This bar carries the steel comb of a musical cylinder and passes its sound to the frame. It spans 92.8 mm between two plates. Distances run sideways from the cylinder's axis, then back from the front plate. Its top lies 3 mm above the axis. The comb is soldered between two brass clamps, each 2.28 mm thick, and the lower one lies on the bar. Three M2.5 screws hold the comb, at (44.5, 14.2), (35.7, 34.5) and (29.8, 54.8). Two M2.5 screws enter from each plate, 0.6 mm above the axis: 47.3 ± 2.8 mm out in front, 28.8 ± 2.8 mm behind. A lever guide is screwed to the outer edge, 34.8 mm out, at 68 and 80 mm back. Cams sweep to 19.5 mm from the axis between 65 and 91 mm back. Teeth pluck with up to 1.2 N. Yearly: 150.

The comb's screws lie on a curve, because low notes need long teeth and high notes short ones. A straight bar wide enough for all three would reach under the free teeth or waste brass. The bed follows the curve as a band 12 mm wide and runs straight to each plate at its ends. Beside the cams its inner edge is 22.8 mm from the axis, 3.3 mm clear of them.

Plate 4.76 mm thick is chosen for the threads in its edges: an M2.5 hole there keeps 1.1 mm of brass above and below. It also makes a stiff, heavy seat for forces of about 1 N, so the sound goes into the frame and is not lost in a flexing bar.

Two screws at each end stop the bed from rocking. The outline is laser-cut, and a jig places the three through threads and the six in the edges, each 7 mm deep.

The part in FreeCAD (millimetres):

```python
"""Comb bed, with z up from its underside.

The cylinder's axis runs along y at x = 30, 1.76 above the underside; the bed lies on its -x side. The front plate's inner face is at y = -50.
"""

import FreeCAD as App
import Part
from FreeCAD import Vector
from math import asin, degrees, radians, sqrt, tan

SHIM, SHEET, THICK_SHEET, PLATE = 0.38, 1.52, 2.28, 4.76  # stock gauges
FRONT_Y = -50
MIDDLE_Y = 42.8
CAM_AT = (30, 48)
GUIDE_SCREWS = (18, 30)
TEETH = 36
TOOTH_PITCH = 1.4
COMB_T = SHIM
LOWEST_HZ = 392
FIRST_TOOTH_Y = -40
BAR_SPEED = 825_000  # a steel tooth sounds at this x thickness / length squared; the tuner stones each to pitch once the comb is soldered up
CYLINDER_D = 25.4
PIN_OUT = 0.9
BED_W = 12
BED_RISE = 3
PLUCK = 0.22
COMB_RISE = BED_RISE + THICK_SHEET

TAP_DRILL = {2: 1.6, 2.5: 2.05, 3: 2.5, 4: 3.3}


def tapped(at, way, size, depth):
    """A tapped hole: the thread to its depth, then the tapping drill and its point."""
    d = TAP_DRILL[size]
    drilled = depth + 0.7 * size
    thread = Part.makeCylinder(size / 2, depth, at, way)
    drill = Part.makeCylinder(d / 2, drilled, at, way)
    point = Part.makeCone(d / 2, 0, 0.3 * d, at + way * drilled, way)
    return thread.multiFuse([drill, point]).removeSplitter()


COMB_ANGLE = degrees(asin(COMB_RISE / (CYLINDER_D / 2 + PIN_OUT)))
COMB_TIP = CAM_AT[0] - COMB_RISE / tan(radians(COMB_ANGLE)) + PLUCK


def tooth(k):
    """Place along the cylinder, pitch, and x of the root."""
    hertz = LOWEST_HZ * 2 ** (k / 12)
    return FIRST_TOOTH_Y + k * TOOTH_PITCH, hertz, COMB_TIP - sqrt(BAR_SPEED * COMB_T / hertz)


BED_ENDS = [tooth(k)[2] - 0.3 for k in (-0.5, TEETH - 0.5)]  # x of the bed's edge at the front and at the back
BED_SCREWS = [[edge - BED_W / 2 + x for x in (2.8, -2.8)] for edge in BED_ENDS]
PILLAR_TAP = 7
GUIDE_X = BED_ENDS[1] - BED_W - SHEET
COMB_SCREWS = [(tooth(k)[2] - 0.3 - BED_W / 2, tooth(k)[0]) for k in (3, 17.5, 32)]


def root_line(back=0):
    """Three points of the arc that runs just behind the roots of the teeth."""
    return [Vector(tooth(k)[2] - 0.3 - back, tooth(k)[0], 0) for k in (-0.5, TEETH / 2 - 0.5, TEETH - 0.5)]


def bed_sketch(front, back):
    edge, heel = root_line(), root_line(BED_W)
    back_end = Part.makePolygon([edge[2], Vector(edge[2].x, back, 0), Vector(heel[2].x, back, 0), heel[2]])
    front_end = Part.makePolygon([heel[0], Vector(heel[0].x, front, 0), Vector(edge[0].x, front, 0), edge[0]])
    edges = [
        Part.Arc(*edge).toShape(),
        *back_end.Edges,
        Part.Arc(*reversed(heel)).toShape(),
        *front_end.Edges,
    ]
    return Part.Face(Part.Wire(edges))


bed = bed_sketch(FRONT_Y, MIDDLE_Y).extrude(Vector(0, 0, PLATE))

holes = [Part.makeCylinder(2.5 / 2, PLATE + 1, Vector(x, y, -0.5)) for x, y in COMB_SCREWS]
for screws, y, way in zip(BED_SCREWS, (FRONT_Y, MIDDLE_Y), (1, -1)):
    for x in screws:
        holes.append(tapped(Vector(x, y, PLATE / 2), Vector(0, way, 0), 2.5, PILLAR_TAP))
for y in GUIDE_SCREWS:
    holes.append(tapped(Vector(GUIDE_X + SHEET, y, PLATE / 2), Vector(1, 0, 0), 2.5, PILLAR_TAP))

result = bed.cut(holes).removeSplitter()
Part.show(result)
```
